A servo motor must stand centred over a strain wave gear in a robot's elbow, and this piece goes between motor and arm. Heights are from the arm's floor, up positive.

Below the floor is a 61 mm well. In its bottom, a 40 mm bore runs from −6 to −12, concentric with the gear. Sixteen M3 screw heads stand in the well on a 54 mm circle, up to −3. The motor's flange sits at +3. It has a 50 mm pilot, 3 mm high, and four M4 screws on a 70 mm circle that go on into the arm. A 22 mm coupling hub turns in the middle. The coupling tolerates 0.03 mm of offset, of which the gear's own fit uses 0.005. Motor torque peaks at 0.7 N m. We build 500 a year.

Concentricity decides everything here, so the piece is turned from 6061 bar: a spigot that enters the arm's bore and a recess that takes the motor's pilot.

The spigot is 39.99 mm and reaches down to −11, 5 mm into the bore. Its 0.01 mm of play allows 0.005 mm of offset. The motor's fit in the 50 mm recess adds as much, and the gear's makes 0.015 in all at the drawn sizes: half of what the coupling accepts. At the worst limits of H6 and h6 it could reach 0.05, so this is to be tested.

The flange is 77 mm across and 3 mm thick, with four 4.5 mm holes, so the motor's own screws clamp it and it needs none itself. Since the recess goes right through the flange, a 59 mm step below leaves 2.2 mm of metal under it. That step ends at −2.5, which is 0.5 mm above the screw heads. A 32 mm bore clears the hub by 5 mm all round.

The part in build123d (millimetres):

```python
"""Elbow adapter."""

import math
from types import SimpleNamespace as Sizes
from build123d import *

CLEAR = {3: 3.4, 4: 4.5, 5: 5.5, 8: 9}
LEAD_IN = 0.5
GEAR_PLAY = 0.01  # comes off the diameter of a spigot that centres a motor on its strain wave gear, h6 in H6
MOTOR_SETBACK = 15
GENERATOR_HUB = 22
FRAME_60 = Sizes(side=60, corner=77, flange=7, pilot=50, pilot_high=3, pcd=70, shaft=14, shaft_long=30, encoder=24)
TRAY_FLOOR = 21
GEAR_SEAT = 9
GEAR_WELL_D = 61
GEAR_BORE = 40
ELBOW_MOTOR_Z = GEAR_SEAT + MOTOR_SETBACK
UP = (Align.CENTER, Align.CENTER, Align.MIN)
ORIGIN = [(0, 0)]


def circle_of(pcd, count, start=0, x=0):
    angles = [math.radians(start + 360 * k / count) for k in range(count)]
    return [(x + pcd / 2 * math.cos(a), pcd / 2 * math.sin(a)) for a in angles]


def disc(d, z0, z1, at=ORIGIN, mode=Mode.ADD, plane=Plane.XY):
    with Locations(*[plane * Pos(x, y, min(z0, z1)) for x, y in at]):
        Cylinder(d / 2, abs(z1 - z0), align=UP, mode=mode)


def bore(d, z0, z1, at=ORIGIN, plane=Plane.XY):
    disc(d, z0, z1, at, Mode.SUBTRACT, plane)


def corners(profile):
    """Points (radius, z) of a turned profile of (diameter, z) or (diameter, z, chamfer)."""
    points, out = [Vector(p[0] / 2, p[1]) for p in profile], []
    for k, p in enumerate(profile):
        sides = (points[k - 1], points[(k + 1) % len(points)])
        out += [points[k] + (s - points[k]).normalized() * p[2] for s in sides] if len(p) > 2 else [points[k]]
    return [(p.X, p.Y) for p in out]


def turned(profile, mode=Mode.ADD):
    with BuildSketch(Plane.XZ) as section:
        Polygon(*corners(profile), align=None)
    revolve(section.sketch, Axis.Z, mode=mode)


def motor_bolts(frame, x=0):
    return circle_of(frame.pcd, 4, 45, x)


ELBOW_ADAPTER_HIGH = ELBOW_MOTOR_Z - TRAY_FLOOR
ELBOW_ADAPTER_PROFILE = [
    (GENERATOR_HUB + 10, GEAR_SEAT + 1 - TRAY_FLOOR, LEAD_IN), (GEAR_BORE - GEAR_PLAY, GEAR_SEAT + 1 - TRAY_FLOOR, LEAD_IN), (GEAR_BORE - GEAR_PLAY, -2.5), (GEAR_WELL_D - 2, -2.5, LEAD_IN),
    (GEAR_WELL_D - 2, 0), (FRAME_60.corner, 0, 0.3), (FRAME_60.corner, ELBOW_ADAPTER_HIGH, 0.3), (FRAME_60.pilot, ELBOW_ADAPTER_HIGH, LEAD_IN), (FRAME_60.pilot, -0.3), (GENERATOR_HUB + 10, -0.3)]

with BuildPart() as adapter:
    turned(ELBOW_ADAPTER_PROFILE)
    bore(CLEAR[4], 0, ELBOW_ADAPTER_HIGH, motor_bolts(FRAME_60))

result = adapter.part
```
